This shaft joins a hollow reducer to a robot's forearm and lets hoses through. Datum: the reducer's output face; z toward the forearm.
- Reducer: 62 mm register standing 3 mm proud of its housing, eight M4 of class 10.9 on a 46 mm circle, screwed from the forearm end.
- A cable cassette of 66 mm bore sits round the shaft from z −2 to 11. Its flat tail, 8 mm wide, must get into the bore between z 4 and 10.
- A loose stop ring turns on 64 mm from z 11.5 to 22. An 8 mm pin at z 18.3 drives it.
- Ball bearing 60 x 78 x 10, from z 24.
- Lip seal on 58 mm, z 34.5 to 42.5.
- Forearm: face at z 47, 58 mm pilot 2 mm deep, eight M4 of class 10.9 on a 29 mm circle.
- Hoses, sleeve and tail need a 20 mm bore. The sleeve is a plastic cable liner; its collar, 24 mm across and 2 mm thick, is clamped between the reducer's face and the shaft.

It carries 50 N m of twist and 60 N m of bending at up to 400°/s; a stop hit puts about 175 N m on the pin. 2,000 a year.

Everything here is round and on one axis, so I turn it from C45. The seal's lip would wear a groove in soft steel; its track and the bearing seat are hardened and ground.

The diameters fall toward the forearm: 65.8, 64, 60 and 58 mm. Ring, bearing and seal therefore all slide on from that end, and the bearing passes the seal track without scratching it. The shaft's end has only a 0.4 mm chamfer, where the seal's lip wants about 2 mm; a longer one would cut away the forearm's pilot. The seal therefore goes on over a thin tapered fitting sleeve, which covers that edge and is drawn off before the forearm is fitted. The bearing seat is 60.01 mm, for a light press fit. In a square corner the wheel would leave a fillet, which would hold the bearing off its shoulder, so the seat has a relief 2 mm wide and 0.2 mm deep at z 24. A 0.5 mm chamfer at z 34 leads the bearing on, where a sharp edge would scrape it. That leaves 7.5 mm of the bearing's 10 mm width on the seat.

The reducer's screw heads sit in 7.5 mm pockets at z 24, reached from the front. That leaves 2.2 mm of wall under the seal track. The screws clamp 24 mm of steel, and their friction holds about 8 × 6 kN × 0.15 × 23 mm = 166 N m against the 50 N m of twist. The forearm's M4 threads lie inside them, 2.5 mm from the bore. On their smaller circle those screws hold only 8 × 6 kN × 0.15 × 14.5 mm = 104 N m. That is twice the 50 N m of twist, but the 175 N m of a stop hit comes partly through the forearm and partly through the reducer. If more than 104 N m comes through the forearm, it slips in its 4.5 mm screw holes, by up to 2°, so the joint's zero must be checked after every stop hit.

An 8.4 mm slot lets the cassette's tail into the bore. It ends at z 10.3: at z 10 it would be flush with the tail's edge, and the tail might push the cassette out of place. The pin's hole is reamed 12.5 mm deep between two screws and stops short of the bore.

CAD program (CadQuery, mm):

```python
"""Hollow shaft."""

import math
import cadquery as cq

FIT = 0.04
ELBOW_FRONT = 131
EXTENDER_FRONT = 193
DRAG_X = 161.5
DRAG_T = 2.5
DRAG_PIN_D = 8
DRAG_PIN_L = 20
DRAG_PIN_R = 39.5
GEAR_LENGTH, GEAR_OUT, GEAR_OUT_PCD, GEAR_OUT_SCREWS = 19, 62, 46, 8
SHAFT_D = 60
SHAFT_PILOT = 58
SHAFT_BORE = 20
J4_BEARING, J4_SEAL = (SHAFT_D, 78, 10), (SHAFT_PILOT, 80, 8)  # the bearing passes over the seal's smaller track
GROUND_TIGHT = 0.01  # J4's ground bearing seat is 60 k5, 0.002 to 0.015 over
RELIEF_W, RELIEF_DEPTH, SEAT_CHAMFER = 2, 0.2, 0.5  # of that seat: for the grinding wheel, and to lead the bearing on
J4_COIL_BORE = 66
TAIL_W = 8
TAIL_ROOT = (4, 10)
TAIL_PLAY = 0.3  # between the tail's edge and the end of its slot
M4, M4_PITCH, M4_CLEARANCE = 4, 0.7, 4.5
LEAD_IN = 0.4
POINT = math.tan(math.radians(20))

J4_BEARING_DEPTH = J4_SEAL[2] + J4_BEARING[2] + 1


def chamfered(steps, way=1):
    """The flank of a stepped round, as (radius, z): steps are (diameter, from, to); both ends get a lead-in, on a shaft (1) or in a bore (-1)."""
    flank = [(d / 2, z) for d, *span in steps for z in span]
    (r0, z0), (r1, z1) = flank[0], flank[-1]
    return [(r0 - way * LEAD_IN, z0), (r0, z0 + LEAD_IN), *flank[1:-1], (r1, z1 - LEAD_IN), (r1 - way * LEAD_IN, z1)]


SHAFT_L = EXTENDER_FRONT + 4 - ELBOW_FRONT - GEAR_LENGTH
SHAFT_SEAT = EXTENDER_FRONT - J4_BEARING_DEPTH - ELBOW_FRONT - GEAR_LENGTH
SHAFT_BOLT_GRIP = 24
FOREARM_BOLT_PCD, FOREARM_BOLT_COUNT, FOREARM_BOLT_L, FOREARM_BOLT_GRIP = 29, 8, 16, 8
COLLAR_D, COLLAR_T = 24, 2  # of the cable liner, clamped between reducer and hollow shaft
DRAG_SEAT_D, DRAG_Z = SHAFT_D + 4, DRAG_X - ELBOW_FRONT - GEAR_LENGTH
DRAG_PIN = (0, -DRAG_SEAT_D / 2, DRAG_Z + DRAG_T + DRAG_PIN_D / 2 + 0.3)
DRAG_PIN_DEPTH = DRAG_PIN_L + DRAG_SEAT_D / 2 - DRAG_PIN_R
SEAL_TRACK = SHAFT_SEAT + J4_BEARING[2]
SEAT_D = SHAFT_D + GROUND_TIGHT
GROUND_STEPS = [(SEAT_D - 2 * RELIEF_DEPTH, SHAFT_SEAT, SHAFT_SEAT + RELIEF_W), (SEAT_D, SHAFT_SEAT + RELIEF_W, SEAL_TRACK - SEAT_CHAMFER),
                (SEAT_D - 2 * SEAT_CHAMFER, SEAL_TRACK),  # a single point, where the chamfer ends
                (SHAFT_PILOT - FIT, SEAL_TRACK, SHAFT_L)]  # the seal goes on over a fitting sleeve
outside = [(J4_COIL_BORE - 0.2, -2, DRAG_Z - 0.3), (DRAG_SEAT_D, DRAG_Z - 0.3, SHAFT_SEAT), *GROUND_STEPS]
inside = [(GEAR_OUT, -2, 0), (COLLAR_D + 0.4, 0, COLLAR_T), (SHAFT_BORE, COLLAR_T, SHAFT_L)]

# turned body, with the reducer's screws sunk from the far end
part = (
    cq.Workplane("XZ")
    .polyline(chamfered(outside) + chamfered(inside, -1)[::-1])
    .close()
    .revolve(360, (0, 0, 0), (0, 1, 0))
    .faces(">Z")
    .workplane(origin=(0, 0, SHAFT_L))
    .polarArray(GEAR_OUT_PCD / 2, 22.5, 360, GEAR_OUT_SCREWS)
    .cboreHole(M4_CLEARANCE, 7.5, SHAFT_L - SHAFT_BOLT_GRIP)
)

# tapped holes for the forearm's screws
tap_depth = FOREARM_BOLT_L - FOREARM_BOLT_GRIP + 2.5 * M4_PITCH
core, low = M4 / 2 - M4_PITCH / 2, tap_depth + 2 * M4_PITCH
tap = (
    cq.Workplane("XZ")
    .polyline([(0, 0), (M4 / 2, 0), (M4 / 2, -tap_depth), (core, -tap_depth), (core, -low), (0, -low - core * POINT)])
    .close()
    .revolve(360, (0, 0, 0), (0, 1, 0))
    .val()
)
taps = (
    cq.Workplane("XY", origin=(0, 0, SHAFT_L))
    .polarArray(FOREARM_BOLT_PCD / 2, 22.5, 360, FOREARM_BOLT_COUNT)
    .eachpoint(lambda loc: tap.moved(loc), True)
)
part = part.cut(taps)

# slot for the cassette's tail
tail_slot = (
    cq.Workplane("XY")
    .box(TAIL_W + 0.4, 45, 13, centered=(True, False, False))
    .translate((0, -45, TAIL_ROOT[1] + TAIL_PLAY - 13))
)
part = part.cut(tail_slot)

# reamed hole for the drag pin
r = DRAG_PIN_D / 2
pin_hole = (
    cq.Workplane("YZ", origin=DRAG_PIN)
    .polyline([
        (0, 0), (0, r + LEAD_IN), (LEAD_IN, r), (DRAG_PIN_DEPTH, r), (DRAG_PIN_DEPTH, r - 0.1),
        (DRAG_PIN_DEPTH + 1, r - 0.1), (DRAG_PIN_DEPTH + 1 + r * POINT, 0),
    ])
    .close()
    .revolve(360, (0, 0, 0), (1, 0, 0))
)
part = part.cut(pin_hole)

result = part
```
